- Middle layer of a link that must resist twist, in a guide linkage for a one-gram hopping robot.
- Datum: one hinge line at x = 0; the other at x = 21 mm. The link is 9 mm wide.
- On one face lies a film over the whole link. On the other lies a skin, 0.122 mm thick: a frame round a window from x = 1.2 to 19.8 mm and 6.6 mm wide.
- That frame ends 0.3 mm from each hinge line, with teeth to 0.15 mm: on the first, third and fifth fifths of the width at x = 0, and on the second and fourth at x = 21. Nothing may stand out beyond it.
- The film is only 0.023 mm thick. A second frame, the same as the skin, is bonded to its far face.
- Twist: up to 0.95 N mm.
- Both faces are bonded with sheet adhesive.
- 40 a year.

This layer holds the skin away from the film. In twist a closed hollow rim does nearly as well as a solid one, because the middle carries little shear. So the core follows the skin's outline, teeth included, and is slotted along the middle of every rim. The skin on one side, and the film with the second frame behind it on the other, close the slots into boxes; the film alone would be too soft a wall.

The side slots are 17.6 by 0.8 mm and the end slots 5.6 by 0.5 mm. Walls of 0.2 mm remain on both sides of each slot to take the adhesive. The slots stop 0.5 mm short of the window's corners, so the corners, where the boxes meet, stay solid.

The slots remove 33 mm², which at 0.122 mm is about 5.7 mg a link, more than half of the layer. I use phenolic laminate, laser-cut as part of a whole layer; walls this thin would not survive being placed one by one.

The part in CadQuery (millimetres):

```python
"""Link core. A wide link's middle skin. The film on one side and the doubler on the other close its slots."""

import cadquery as cq

CARBON = 0.122
LINK = 21  # hinge to hinge
WIDE = 9
WIDE_RIM = 1.2
END_RIM = 1.2
CORE_WALL, CORE_CORNER = 0.2, 0.5  # of the boxes: beside a slot, and from its end to the window's corner
TEETH = 5  # teeth and notches along a hinge
TOOTH_GAP, NOTCH_GAP = 0.15, 0.3  # from the hinge line to a tooth's tip and to a notch's floor; the film bends between the tips of the teeth


def castellate(width, edge, way, odd):
    """The teeth of one side of a hinge at x = edge, on a plate that lies toward way: the odd or the even ones."""
    pitch = width / TEETH
    return (
        cq.Workplane("XY")
        .pushPoints([(edge + way * (TOOTH_GAP + NOTCH_GAP) / 2, (k + 0.5) * pitch - width / 2) for k in range(0 if odd else 1, TEETH, 2)])
        .rect(NOTCH_GAP - TOOTH_GAP, pitch)
        .extrude(CARBON)
    )


def link_frame(width, rim):
    return (
        cq.Workplane("XY", origin=(LINK / 2, 0, 0))
        .rect(LINK - 2 * NOTCH_GAP, width)
        .rect(LINK - 2 * END_RIM, width - 2 * rim)
        .extrude(CARBON)
        .union(castellate(width, 0, 1, odd=True))
        .union(castellate(width, LINK, -1, odd=False))
    )


end_w = END_RIM - NOTCH_GAP
side_slots = (
    cq.Workplane("XY", origin=(LINK / 2, 0, 0))
    .rarray(1, WIDE - WIDE_RIM, 1, 2)
    .slot2D(LINK - 2 * (END_RIM + CORE_CORNER), WIDE_RIM - 2 * CORE_WALL)
    .extrude(CARBON)
)
end_slots = (
    cq.Workplane("XY", origin=(LINK / 2, 0, 0))
    .rarray(LINK - 2 * NOTCH_GAP - end_w, 1, 2, 1)
    .slot2D(WIDE - 2 * (WIDE_RIM + CORE_CORNER), end_w - 2 * CORE_WALL, 90)
    .extrude(CARBON)
)
core = link_frame(WIDE, WIDE_RIM).cut(side_slots).cut(end_slots)

result = core
```
